- Joins a 4 mm² solar cable to a 4 mm pin inside a female plug, at 13.3 A.
- It slides into the housing's pocket from the cable end. Distances run back from the pocket's front end.
- Pocket: 4.85 mm square with 1.35 mm corners, widening 0.5° a side. From 22.5 to 23.8 mm it flares from 5.2 to 7.2 mm.
- A channel 1.45 mm wide runs along the middle of each wall and on out through the front, 2.95 mm from the axis at its rear. It ends there in a shoulder, at 16.2 mm, facing forward.
- The pin comes through a 4.3 mm hole in front and reaches 5.5 mm deep. Its last 1 mm tapers to 3 mm.
- The cable's jacket ends at 32.5 mm, in a 7.3 mm bore. Its bare core is 2.6 mm thick.
- The contact must stay put when the cable is pulled with 70 N.
- 500,000 a year, for outdoor use at -40 to 85 °C.

One strip of 0.4 mm phosphor bronze does everything here: it conducts, springs onto the pin and locks in the housing. A turned barrel would need a separate contact spring.

The strip is stamped, folded into a 4.9 mm square box and tinned. Its corners have 0.95 mm inside radii, over twice the thickness.

- **Fingers:** four close to a 3.6 mm throat, so the pin spreads each by 0.21 mm. Over 6.1 mm that gives roughly 1.5 x 110,000 x 0.4 x 0.21/6.1² = 370 MPa, within hard bronze's spring range. They taper toward flared tips, which guide the pin in.
- **Lances:** three, 1.3 mm wide, spring into the channels and bear on the shoulders. I estimate they hold 80 N, still to be tested. The seam splits the fourth wall, its finger and the stop.
- **Stop:** a tab bent out 40° meets the pocket's flare and limits forward travel.
- **Cable end:** open wings, 6 mm long, fold over the core. The neck ahead of them has 3.2 mm², so it runs at 4.2 A/mm².

The part in FreeCAD (millimetres):

```python
"""Socket contact. Folded from strip: crimp wings, a stop, a box with three locking lances, and four fingers that spring onto the pin.

z runs forward along the axis; the pocket's front end is at z = 42.5 (GUARD_Z).
"""

import math

import FreeCAD as App
import Part
from FreeCAD import Vector

FEMALE_L = 24
BARREL_L = 22.5
BARREL_TIP = FEMALE_L + BARREL_L
GUARD_Z = BARREL_TIP - 4  # a lip keeps fingers off the socket and guides the pin right down to its tip
JACKET_Z = 10
CRIMP_L = 7
CONTACT_PLAY = 0.2
SOCKET_T, SOCKET_BORE, SOCKET_FLAT, SEAM = 0.4, 4.1, 2.2, 0.1
SOCKET_W, SOCKET_R = SOCKET_BORE + 2 * SOCKET_T, (SOCKET_BORE - SOCKET_FLAT) / 2
SOCKET_Z, WING_H = 20, 2.2  # the socket's box begins here; its crimp wings stand so far over the axis
FINGER, LANCE, STOP = [(-2.5, 6), (30, 0.4)], [(3.6, 7.5)], [(40, 0.9)]
LANCE_W, FINGER_Z, LANCE_Z = 1.3, GUARD_Z - 7, GUARD_Z - 8.5
SHOULDER_Z = LANCE_Z - LANCE[0][1] - CONTACT_PLAY


def tongue(root, way, legs, width, tip_width):
    """Leaves the socket's +x wall at z = root, toward the nose (way 1) or the tail (-1), tapering to its tip."""

    def heading(lean):
        return Vector(math.sin(lean), 0, way * math.cos(lean))

    def outward(lean):
        return Vector(math.cos(lean), 0, -way * math.sin(lean))

    at, lean = Vector((SOCKET_BORE + SOCKET_T) / 2, 0, root), 0.0
    half = SOCKET_T / 2
    root_edge = Part.LineSegment(at + outward(lean) * half, at - outward(lean) * half).toShape()
    inner, outer = [], []
    for angle, length in legs:
        turn = math.radians(angle)
        radius = math.copysign(SOCKET_R + SOCKET_T / 2, angle)
        centre = at + outward(lean) * radius
        for side, offset in ((inner, -half), (outer, half)):
            start, middle, end = [centre + outward(lean + turn * f) * (offset - radius) for f in (0, 0.5, 1)]
            side.append(Part.Arc(start, middle, end).toShape())
            side.append(Part.LineSegment(end, end + heading(lean + turn) * length).toShape())
        lean += turn
        at = centre - outward(lean) * radius + heading(lean) * length
    tip_edge = Part.LineSegment(at - outward(lean) * half, at + outward(lean) * half).toShape()

    profile = Part.Face(Part.Wire(inner + [tip_edge] + outer[::-1] + [root_edge]))
    profile.translate(Vector(0, -SOCKET_W, 0))
    strip = profile.extrude(Vector(0, 2 * SOCKET_W, 0))

    tip = at.z + way * SOCKET_T / 2
    outline = Part.makePolygon([
        Vector(0, -width / 2, root),
        Vector(0, width / 2, root),
        Vector(0, tip_width / 2, tip),
        Vector(0, -tip_width / 2, tip),
        Vector(0, -width / 2, root),
    ])
    return strip.common(Part.Face(outline).extrude(Vector(SOCKET_W, 0, 0)))


def rounded_box(width, radius):
    """Square tube blank from the crimp to the root of the fingers."""
    box = Part.makeBox(width, width, FINGER_Z - JACKET_Z, Vector(-width / 2, -width / 2, JACKET_Z))
    return box.makeFillet(radius, [e for e in box.Edges if e.BoundBox.ZLength > 1])


def turned(shape, angle):
    return shape.rotated(Vector(0, 0, 0), Vector(0, 0, 1), angle)


window = SHOULDER_Z + SEAM
socket = rounded_box(SOCKET_W, SOCKET_R + SOCKET_T).cut(rounded_box(SOCKET_BORE, SOCKET_R))
socket = socket.cut(Part.makeBox(SOCKET_W, SOCKET_W, SOCKET_Z, Vector(-SOCKET_W / 2, 0, 0)))

wings = [
    Part.makeBox(SOCKET_T, WING_H, CRIMP_L - 1, Vector(x, 0, JACKET_Z))
    for x in (-SOCKET_W / 2, SOCKET_BORE / 2)
]
socket = socket.multiFuse(wings).removeSplitter()

opening_w = LANCE_W + SEAM / 2
opening = Part.makeBox(
    SOCKET_FLAT, opening_w, LANCE_Z - window,
    Vector(SOCKET_W / 2 - SOCKET_FLAT / 2, -opening_w / 2, window),
)
lance = tongue(LANCE_Z, -1, LANCE, LANCE_W, LANCE_W)
finger = tongue(FINGER_Z, 1, FINGER, SOCKET_FLAT, LANCE_W)
stop = tongue(SOCKET_Z, -1, STOP, SOCKET_FLAT, SOCKET_FLAT)

for angle in (180, 270, 0):
    socket = socket.cut(turned(opening, angle))
tongues = [turned(lance, angle) for angle in (180, 270, 0)]
tongues += [turned(finger, angle) for angle in (0, 90, 180, 270)]
tongues.append(turned(stop, 90))
socket = socket.multiFuse(tongues).removeSplitter()

socket = socket.cut(Part.makeBox(SEAM, SOCKET_W, BARREL_TIP, Vector(-SEAM / 2, 0, 0)))

result = socket.removeSplitter()
Part.show(result)
```
